At the tool end of a robot arm a green band of light shows its state from all sides, and this part covers the LEDs. It sits on an aluminium neck of 122 mm diameter, between a shoulder and the underside of a flange, both 130 mm across and 11 mm apart. An LED strip lies round the neck from 1.7 to 6.7 mm above the shoulder, out to 124.4 mm diameter. Under it a 5 mm wire hole leads into the arm, which must stay tight to IP65. The flange's underside has a groove 3 mm wide and 0.6 mm deep on a 125 mm circle. The part goes on from the flange's side before the flange does. Boxes knock it, at 0 to 50 °C. Volume is 600 a year.

It has to pass light, spread it and take knocks, so I mould it in diffusing polycarbonate. The section is an L. A 2.2 mm outer wall covers the strip, and a 1.5 mm lip at the top reaches in to 122.3 mm, close round the neck. The open end goes over the strip first, with about 0.5 mm free all round. From a sharp inside corner polycarbonate can crack when it is knocked, so wall and lip meet in a radius of 0.5 mm; the strip ends 2.6 mm below the lip, so there is room.

The wall stands on the shoulder and the lip closes on the neck. Bonded at both places, the ring seals the wire hole without a gasket. It is 10.8 mm high in the 11 mm gap, so the flange doesn't squeeze it.

The outside is flush with the shoulder at 130 mm and draws in to 129.7 mm at the top. That 0.8° of draft, with about 0.9° inside, frees it from the mould. The gate goes on the top face at 125 mm diameter, where the flange hides it and the groove clears its stub at any angle.

The part in build123d (millimetres):

```python
"""Light ring. The shoulder lies at z = 56, and the flange's underside at z = 67."""

from build123d import *

WRIST_R = 65
LIGHT_Z = 56
COLLAR_END = 67
COLLAR_NECK = 122
LENS_FILLET = 0.5  # inside, where wall and lip meet


def chamfered(profile):
    """(radius, z) corners of a turned profile that is given as (diameter, z) or (diameter, z, chamfer)."""
    corners, points = [Vector(p[0] / 2, p[1]) for p in profile], []
    for k, (corner, given) in enumerate(zip(corners, profile)):
        if len(given) == 3:
            points += [corner + (other - corner).normalized() * given[2] for other in (corners[k - 1], corners[(k + 1) % len(corners)])]
        else:
            points.append(corner)
    return [(p.X, p.Y) for p in points]


def turned(profile, at=Plane.XY):
    """The body of revolution of a profile about the Z axis of a plane."""
    with BuildPart(mode=Mode.PRIVATE) as body:
        revolve(Face(Wire.make_polygon([(r, 0, z) for r, z in chamfered(profile)])), Axis.Z)
    return at * body.part


def light_ring_profile():
    """It slides over the LED strip, open end first. Bonded all round at both ends, it seals the strip's wire hole."""
    top = COLLAR_END - 0.2
    return [(COLLAR_NECK + 0.3, top), (2 * WRIST_R - 0.3, top), (2 * WRIST_R, LIGHT_Z), (2 * WRIST_R - 4.4, LIGHT_Z), (2 * WRIST_R - 4.7, top - 1.5), (COLLAR_NECK + 0.3, top - 1.5)]


with BuildPart() as lens:
    add(turned(light_ring_profile()))
    fillet(lens.edges().filter_by(GeomType.CIRCLE).group_by(SortBy.RADIUS)[1], LENS_FILLET)  # the next circle out from the lip's bore

result = lens.part
```
